- Closes and stiffens the lower end of a hollow trumpet piston, yet lets air and oil through.
- Fits a stainless 304 tube of 16 mm bore, flush with its lower end. The nearest air passage comes within about 4.7 mm of that end, so the part keeps to the lowest 4 mm.
- The piston runs in a 17 mm bore with a 16 mm stroke, pressed in as little as 0.05 s. Air must pass through the piston between the spaces above and below it.
- The casing's bottom cap has a 5 mm vent on the same axis.
- Saliva, condensed breath and valve oil. The joint must bear grinding of the tube's outside.
- Three to a trumpet: 60,000 a year.

A flat washer does this job: 15.95 mm across, 1.5 mm thick, with a 5 mm hole. At 60,000 a year it is blanked and pierced from strip in a press.

It is stainless 304 like the tube, so both expand alike when brazed and neither corrodes first. The 0.05 mm gap on diameter draws in the silver braze, and the 1.5 mm edge gives the joint its depth while staying well clear of the air passages.

The hole matches the cap's vent. One stroke moves 227 x 16 = 3,600 mm³ of air. In 0.05 s through 19.6 mm² that is under 4 m/s, too slow to be felt at the finger. The ring that remains is 5.5 mm wide, ample for punching and for holding the thin tube round during grinding.

The model, in CadQuery:

```python
"""Piston plate."""

import cadquery as cq

SOLDER_GAP = 0.05
PISTON_BORE = 16
PLUG_D, PLATE_T = PISTON_BORE - SOLDER_GAP, 1.5
VENT_D = 5

result = cq.Workplane("XY").circle(PLUG_D / 2).circle(VENT_D / 2).extrude(PLATE_T)
```
